This link hangs a short lever from a long one in a bathroom scale, so that both load a single spring. Each scale has two, so 200,000 a year.

Take the centre of the upper seat as datum. The upper seat is a half-round groove of 1.6 mm radius in the top of the long lever, which is 2 mm thick and 13 mm deep; its top edge is 1 mm above datum. The lower seat is a like groove in the underside of the short lever's tip, 19.5 mm below datum. That tip fills the space up to 0.9 mm under the long lever, and its jaw leaves the link 1.7 mm below the lower seat's centre. Both levers cross the link's plane 25 degrees off square, to opposite sides.

The link is threaded over the long lever's free end. A dial turns 4.3 mm above datum, and the base lies 31 mm below it, while the link sinks 5 mm. It swings a few degrees in use. Worst pull: 277 N. Damp air.

Pulled between two grooves, the simplest link is a closed flat ring. I blank it from 1.2 mm C45 strip in one stroke, harden it to resist wear in the seats, then nickel plate and bake it.

The opening is 4 mm wide. A 2 mm lever crossing at 25 degrees takes up 2.8 mm of that, so the link can swing without rubbing. It is 17.2 mm high: each flat bar crosses its groove askew and rests 1.13 mm from the seat's centre, which takes 2 × 1.13 mm off the 19.5 mm.

All bars are 2.5 mm wide, which keeps the lower one clear of the jaw. The two sides carry 277 / 6 = 46 MPa. The cross bars, taken as loaded in the middle of a 4 mm span, see about 220 MPa, which hardened C45 bears easily. The upper bar stands 1.4 mm above datum and leaves 3 mm to the dial. Corners are rounded, 0.6 mm inside and 3.1 mm outside, for the die and for strength.

CAD program (CadQuery, mm):

```python
"""Hanger, flat in XY with its height along Y. The origin is the middle of the opening, 9.75 mm below the centre of the upper seat.
The levers' heights (LEVER_TOP, LEVER_LOW and the seats) count from a level 6 mm below the centre of the upper seat."""

from math import cos, radians, sin, sqrt
import cadquery as cq

LEVER_ANGLE = 25
SIN, COS = sin(radians(LEVER_ANGLE)), cos(radians(LEVER_ANGLE))
LEVER_T = 2
LEVER_TOP = 7
LEVER_LOW = -6
HANGER_T, HANGER_BAR, HANGER_W, SEAT_R = 1.2, 2.5, 4, 1.6
SEAT_DEPTH = sqrt(SEAT_R**2 - (HANGER_T / COS + LEVER_T * SIN / COS) ** 2 / 4)  # the hanger crosses its seats askew
TIP_GAP, TIP_H = 0.9, 6.6  # the short lever's tip: under the long lever, and over its seat
LONG_SEAT, SHORT_SEAT = LEVER_TOP - 1, LEVER_LOW - TIP_GAP - TIP_H
HANGER_H = LONG_SEAT - SHORT_SEAT - 2 * SEAT_DEPTH

hanger = (
    cq.Workplane("XY")
    .box(HANGER_W + 2 * HANGER_BAR, HANGER_H + 2 * HANGER_BAR, HANGER_T)
    .edges("|Z")
    .fillet(0.6 + HANGER_BAR)
)
opening = cq.Workplane("XY").box(HANGER_W, HANGER_H, 2 * HANGER_T).edges("|Z").fillet(0.6)

result = hanger.cut(opening)
```
